A folding two-blade propeller has its blade roots between two plates. This is the upper plate.

From the rotor axis, with x along the blades:
- Blade bolts: M5 at x = ±37 mm.
- The lower plate has four posts at (±11.5, ±11.5) mm on which this one rests; M3 screws pass down through them.
- At full speed each blade pulls outward with about 1,000 N, half of it here.
- Lift bends each blade upward; this plate's share is 7 N m between blade bolt and posts, on every flight.
- The rotor turns at 3,050 rpm, so keep the part light and symmetrical.

Make 600 a year for outdoor use.

Bending by lift, not the blades' pull, decides this plate. It is 4 mm thick and 31 mm wide with round ends, 105 mm long, milled from 7075-T6. At its waist of 24 mm, 7 N m gives 7,000/64 = 109 MPa. That load comes back on every flight, so I take the stronger alloy over 6061. The outward pull of 500 N adds only about 5 MPa there.

The waist comes from four scallops of 12 mm radius. They take off weight, and cost no strength: the line through the post holes has just 24.2 mm of metal left anyway.

The blade bolts get 5.1 mm holes, a close fit, so the blades stay at equal radius. The post screws get 3.4 mm. A 15 mm hole in the middle lightens the plate; even if the whole 7 N m passed there, the 16 mm left would see 164 MPa. The outline is the same on both sides of the axis, for balance. The edges are tumbled and the part anodised.

CAD program (FreeCAD, mm):

```python
"""Hub cap."""

import FreeCAD as App
import Part
from FreeCAD import Vector

CLEAR = {2: 2.4, 3: 3.4, 4: 4.5, 5: 5.5, 6: 6.6}  # clearance holes
PILOT_D = 15
PIVOT_X = 37
POST_XY = 11.5
PLATE_T, PLATE_W, SCALLOP_R, SCALLOP_AT = 4, 31, 12, (23, 24)
POSTS = [(x, y) for x in (-POST_XY, POST_XY) for y in (-POST_XY, POST_XY)]
PIVOTS, PIVOT_HOLE = [(-PIVOT_X, 0), (PIVOT_X, 0)], 5.1


def hub_outline():
    r = PLATE_W / 2
    a, b = Vector(-PIVOT_X, -r, 0), Vector(PIVOT_X, -r, 0)
    c, d = Vector(PIVOT_X, r, 0), Vector(-PIVOT_X, r, 0)
    return Part.Face(Part.Wire([
        Part.LineSegment(a, b).toShape(),
        Part.Arc(b, Vector(PIVOT_X + r, 0, 0), c).toShape(),
        Part.LineSegment(c, d).toShape(),
        Part.Arc(d, Vector(-PIVOT_X - r, 0, 0), a).toShape(),
    ]))


def cylinder(radius, x, y):
    return Part.makeCylinder(radius, PLATE_T + 2, Vector(x, y, -1))


plate = hub_outline().extrude(Vector(0, 0, PLATE_T))

cuts = [cylinder(SCALLOP_R, sx * SCALLOP_AT[0], sy * SCALLOP_AT[1])
        for sx in (-1, 1) for sy in (-1, 1)]
cuts += [cylinder(PIVOT_HOLE / 2, x, y) for x, y in PIVOTS]
cuts += [cylinder(CLEAR[3] / 2, x, y) for x, y in POSTS]
cuts.append(cylinder(PILOT_D / 2, 0, 0))

result = plate.cut(cuts).removeSplitter()
Part.show(result)
```
